Requirements for the piece that carries a robot vacuum's lid on its hidden hinge. Datum: floor under the wheel axle, front -y, z up.

- Lid: 130 g, centred 88 mm behind the hinge axis, with six screw bosses for 2.2 mm screws at x 0 and ±28, y -22 and -10.5; their tips lie at z 88.
- Hinge axis: along x at y -41, z 88.5. Two steel pins, 3 x 16, turn in deck cradles between x 41 and 48.4 on each side.
- A fixed cover lies over the axis, from z 93 to 96, with its rear edge at y -31. The lid must open 92° round that edge and stop there against it.
- Room in the deck: x ±40.3, y -45.5 to 17. The floor is at z 71.4 ahead of y -23 and at 77.5 behind.
- Opened by hand, several times a week, in dust.
- 100,000 a year.

The axis is buried under the cover, so a straight arm would hit the cover's edge. The bracket is therefore a swan neck: a 3 mm arc of inner radius 13.4 about the pins. The cover's farthest corner lies √(10² + 7.5²) = 12.5 mm from the axis, so the arc passes round it. Its lowest point is near z 72.6, above the recess floor.

At 92° the radial arm meets the cover's lower edge, which makes the stop without another piece.

Acetal suits it: tough, and able to grip the pins, which are pressed 7 mm deep into 2.94 mm holes. The neck is 78 mm wide, so the lid's 0.11 N m bends it with only about 1 MPa.

It is injection moulded, parted along the neck, with a slide at each end for the pin hole. Screw heads sink 1 mm into the flange. Ribs stiffen it between the screws, and a window cores out the thick knuckle.

The model, in FreeCAD:

```python
"""Hinge bracket."""

import math
import FreeCAD as App
import Part
from FreeCAD import Vector

THIN = 2.0
DRAFT = 1.0
SHUT_OFF = 3.0
CORNER = 1
SMALL_BOSS, SMALL_CLEAR = 4.6, 2.6  # thread-forming screws for plastics
HINGE_Y = -41
HINGE_Z = 88.5
NECK_HALF, NECK_R, NECK_T, NECK_ANGLE, NECK_END_Y = 39, 13.4, 3, 75.7, -7
LID_BOSS_Z, LID_SCREWS = 88, [(x, y) for y in (-22, -10.5) for x in (-28, 0, 28)]


def lean(height, angle=DRAFT):
    return height * math.tan(math.radians(angle))


def rect(x0, x1, y0, y1, z):
    return Part.makePolygon([Vector(x0, y0, z), Vector(x1, y0, z), Vector(x1, y1, z), Vector(x0, y1, z), Vector(x0, y0, z)])


def drafted(x0, x1, y0, y1, z0, z1, angle=DRAFT):
    """The rectangle, true at z0, drawn out to z1; a positive angle narrows it on the way."""
    d = lean(abs(z1 - z0), angle)
    return Part.makeLoft([rect(x0, x1, y0, y1, z0), rect(x0 + d, x1 - d, y0 + d, y1 - d, z1)], True, True)


def mirrored(*solids):
    return [*solids, *[s.mirror(Vector(0, 0, 0), Vector(1, 0, 0)) for s in solids]]


def holes(places, d, z0, z1):
    return [Part.makeCylinder(d / 2, z0 - z1, Vector(x, y, z1)) for x, y in places]


def hinge_neck(x):
    """The swan neck seen from the side: a flange under the lid, an arc about the pins and an arm up to them."""
    centre, top = Vector(x, HINGE_Y, HINGE_Z), LID_BOSS_Z
    outer, half, knuckle = NECK_R + NECK_T, NECK_T / 2, 2.9
    under = top - NECK_T
    turn = math.radians(NECK_ANGLE)
    along = Vector(0, math.cos(turn), -math.sin(turn))
    aside = Vector(0, math.sin(turn), math.cos(turn))

    def polar(radius, angle):
        a = math.radians(angle)
        return centre + Vector(0, radius * math.cos(a), radius * math.sin(a))

    def arm(distance, offset):
        return centre + along * distance + aside * offset

    def line(a, b):
        return Part.LineSegment(a, b).toShape()

    def arc(a, b, c):
        return Part.Arc(a, b, c).toShape()

    def corner(a, b, middle):
        way = (a - middle) + (b - middle)
        return arc(a, middle + way * (CORNER / way.Length), b)

    # Flange
    top_start = Vector(x, HINGE_Y + math.sqrt(NECK_R**2 - (HINGE_Z - top) ** 2), top)
    top_end = Vector(x, NECK_END_Y, top)
    under_end = Vector(x, NECK_END_Y, under)

    # Corner between the flange and the outside of the arc
    drop = HINGE_Z - under + CORNER
    flange_mid = centre + Vector(0, math.sqrt((outer + CORNER) ** 2 - drop**2), -drop)
    flange_a = flange_mid + Vector(0, 0, CORNER)
    flange_b = centre + (flange_mid - centre) * (outer / (outer + CORNER))

    # Corner between the arm and the inside of the arc
    arm_mid = arm(math.sqrt((NECK_R - CORNER) ** 2 - (half + CORNER) ** 2), half + CORNER)
    arm_a = arm_mid - aside * CORNER
    arm_b = centre + (arm_mid - centre) * (NECK_R / (NECK_R - CORNER))

    # End of the arm and the knuckle
    tip = arm(outer, 0)
    tip_mid = arm(outer - half + half * math.sqrt(0.5), -half * math.sqrt(0.5))
    tip_end = arm(outer - half, -half)
    knuckle_a = arm(math.sqrt(knuckle**2 - half**2), -half)
    knuckle_b = centre + Vector(0, knuckle, 0)
    web = Vector(0, 3 - knuckle, -7)
    meet = knuckle_b + web * ((half - (knuckle_b - centre).dot(aside)) / web.dot(aside))

    return Part.Face(Part.Wire([
        line(top_start, top_end),
        line(top_end, under_end),
        line(under_end, flange_a),
        corner(flange_a, flange_b, flange_mid),
        arc(flange_b, polar(outer, -45), tip),
        arc(tip, tip_mid, tip_end),
        line(tip_end, knuckle_a),
        arc(knuckle_a, polar(knuckle, 135), knuckle_b),
        line(knuckle_b, meet),
        line(meet, arm_a),
        corner(arm_a, arm_b, arm_mid),
        arc(arm_b, polar(NECK_R, -30), top_start),
    ]))


bracket = hinge_neck(-NECK_HALF - 1).extrude(Vector(2 * (NECK_HALF + 1), 0, 0))
bracket = bracket.common(drafted(-NECK_HALF, NECK_HALF, -60, 0, HINGE_Z + 3, HINGE_Z - 20))
bracket = bracket.cut(holes(LID_SCREWS, SMALL_CLEAR, LID_BOSS_Z, LID_BOSS_Z - THIN))
bracket = bracket.cut(holes(LID_SCREWS, SMALL_BOSS, LID_BOSS_Z - THIN, LID_BOSS_Z - NECK_T))
pin = Part.makeCylinder(2.94 / 2, 8, Vector(NECK_HALF - 7, HINGE_Y, HINGE_Z), Vector(1, 0, 0))
bracket = bracket.cut(mirrored(pin))

# Ribs and windows between the screws
under = LID_BOSS_Z - NECK_T
ribs = [drafted(x - 0.8, x + 0.8, HINGE_Y + NECK_R + 1.5, NECK_END_Y - 1.2, under, under - 2.5) for x in (7, 21, 35)]
bracket = bracket.fuse(mirrored(*ribs)).removeSplitter()
window = Part.makeBox(8, 9, NECK_T, Vector(10, -21, under))
window = window.makeFillet(1, [e for e in window.Edges if e.BoundBox.ZLength > NECK_T / 2])
bracket = bracket.cut(mirrored(window))

# A window that cores the knuckle out between the pins
bracket = bracket.cut(drafted(-NECK_HALF + 9, NECK_HALF - 9, HINGE_Y - 4, HINGE_Y + 4, HINGE_Z + 3, HINGE_Z - 4, SHUT_OFF))

result = bracket.removeSplitter()
Part.show(result)
```
